Changing the filter of a wall-hung photoresist pump means swinging its cradle 7.5° off three ports, and this frame (1,500 a year, exposed to solvent drips) joins cradle, latch and pivots. With x from its middle, y up the wall from the pump head's lower face and z out from the wall, it turns on 5.92 mm bushes at y = -24, z = 23.5 outside frame walls at x = ±41, and holds the cradle's sides at x = ±42.5 by M4 threads at y = -44 and -27.5, z = 60 and 113, adjustable by 2.5 mm in z. A latch handle of 41 x 4 mm slides through it in z at x = -4, y = -10.5 between two guides with 3 mm tenons at x = -29.5 and 21.5, a tie bar 85 x 12.5 x 3 mm joins its sides with one face at y = -2.5 and its outer edge at z = 121, the capsule slides out in z with its socket face at y = -20, and a hand pulls with 50 N at z = 128.

I make the bracket as a U from one piece of 1.5 mm 304 sheet: two cheeks beside the cradle and a bridge that carries the latch. Laser and brake need no special tool at 1,500 a year, and the steel stands solvent.

The bridge ends at y = -19, so the capsule's sockets pass it by 1 mm. Only 13 mm of each cheek is joined to the bridge, behind the cheek's broad part, which can then pass beside the brake's punch.

The handle's slot is 41.3 x 4.4 mm, close enough to guide it; small round reliefs make room for its square corners. The guides' holes are countersunk outside, so their tenons can be riveted flush. Slots along z, 4.3 mm wide, let the cradle be lined up with the ports.

The open U would twist under a pull at one side, so the tie bar is welded in under the bridge. Welding moves the cheeks, and the 6 mm pivot holes are therefore reamed in line afterwards.

The part in CadQuery (millimetres):

```python
"""Swing bracket."""

import math

import cadquery as cq

CLEAR = {2: 2.2, 2.5: 2.9, 3: 3.4, 4: 4.3, 5: 5.3}
DOCK_X = -4
FRAME_T = 2
BRACKET_T = 1.5
PIVOT = (-24, 23.5)
CRADLE_HALF = 42.5
CHEEK_X = CRADLE_HALF + BRACKET_T
CHEEK_Y0, CHEEK_Y1, CHEEK_Z0, CHEEK_Z1, BRIDGE_Z, BRIDGE_Y0, BRIDGE_Y1 = -49.5, -17, 16, 121.5, 122.5, -19, -4
TIE_Y = -FRAME_T - 0.5
HEEL_W = 54
CRADLE_SCREWS = [(y, z) for y in (-44, -27.5) for z in (60, 113)]
BUSH_D = 6
LATCH_Y = -10.5
LATCH_T = 4
HANDLE_W = 41
GUIDE_PITCH = 51
LATCH_PLAY = 0.3
GUIDE_TENON = 3
GUIDE_HEAD = 5
LATCH_XS = [DOCK_X + s * GUIDE_PITCH / 2 for s in (-1, 1)]

t, bend = BRACKET_T, 2 * BRACKET_T
under, relief, arm, heel = BRIDGE_Z - bend, CHEEK_Y1 - t, 100, HEEL_W / 2

tongue = (
    cq.Workplane("XY", origin=(DOCK_X, 0, BRIDGE_Z))
    .polyline([(heel + bend, BRIDGE_Y1), (heel, TIE_Y), (-heel, TIE_Y), (-heel - bend, BRIDGE_Y1)])
    .close()
    .extrude(-t)
    .edges("|Z")
    .edges(">Y")
    .fillet(bend)
)

bridge = (
    cq.Workplane("XY", origin=(0, 0, BRIDGE_Z))
    .moveTo(0, (BRIDGE_Y0 + BRIDGE_Y1) / 2)
    .rect(2 * (CHEEK_X - bend), BRIDGE_Y1 - BRIDGE_Y0)  # the capsule's sockets pass its edge at y = -19
    .extrude(-t)
    .edges("|Z")
    .edges("<Y")
    .fillet(t)
    .union(tongue)
    .pushPoints([(x, LATCH_Y) for x in LATCH_XS])
    .cskHole(GUIDE_TENON, GUIDE_HEAD, 90)
    .center(DOCK_X, LATCH_Y)
    .rect(HANDLE_W + LATCH_PLAY, LATCH_T + 0.4)
    .cutBlind(-t)
    .rarray(HANDLE_W, LATCH_T, 2, 2)  # reliefs for the handle's corners
    .circle(t / 2)
    .cutBlind(-t)
)

# the bends end where the cheeks begin, so that these pass beside the brake's punch
bend_x, diagonal = CHEEK_X - bend, math.sqrt(0.5)
bends = (
    cq.Workplane("XZ", origin=(0, BRIDGE_Y1, 0))
    .moveTo(bend_x, BRIDGE_Z)
    .threePointArc((bend_x + bend * diagonal, under + bend * diagonal), (CHEEK_X, under))
    .lineTo(CRADLE_HALF, under)
    .threePointArc((bend_x + t * diagonal, under + t * diagonal), (bend_x, BRIDGE_Z - t))
    .close()
    .extrude(BRIDGE_Y1 - CHEEK_Y1)
    .mirror("YZ", union=True)
)

cheek = (
    cq.Workplane("YZ", origin=(-CHEEK_X, 0, 0))
    .polyline([
        (CHEEK_Y0, CHEEK_Z0), (CHEEK_Y1, CHEEK_Z0), (CHEEK_Y1, arm), (BRIDGE_Y1, arm), (BRIDGE_Y1, under),
        (CHEEK_Y1, under), (CHEEK_Y1, under - t), (relief, under - t), (relief, CHEEK_Z1), (CHEEK_Y0, CHEEK_Z1),
    ])
    .close()
    .extrude(t)
    .edges("|X")
    .filter(lambda e: abs(e.Center().z - (under - t)) < 0.01)
    .fillet(0.5)
    .edges("|X")
    .filter(lambda e: e.Center().z < arm + 1 or e.Center().y < CHEEK_Y0 + 0.01)
    .fillet(3)
    .pushPoints([(y, z + 0.5) for y, z in CRADLE_SCREWS])  # slots, to line the cradle up with the ports
    .slot2D(2.5 + CLEAR[4], CLEAR[4], 90)
    .cutBlind(t)
    .pushPoints([PIVOT])
    .circle(BUSH_D / 2)
    .cutBlind(t)
)

result = bridge.union(bends).union(cheek).union(cheek.translate((CHEEK_X + CRADLE_HALF, 0, 0)))
```
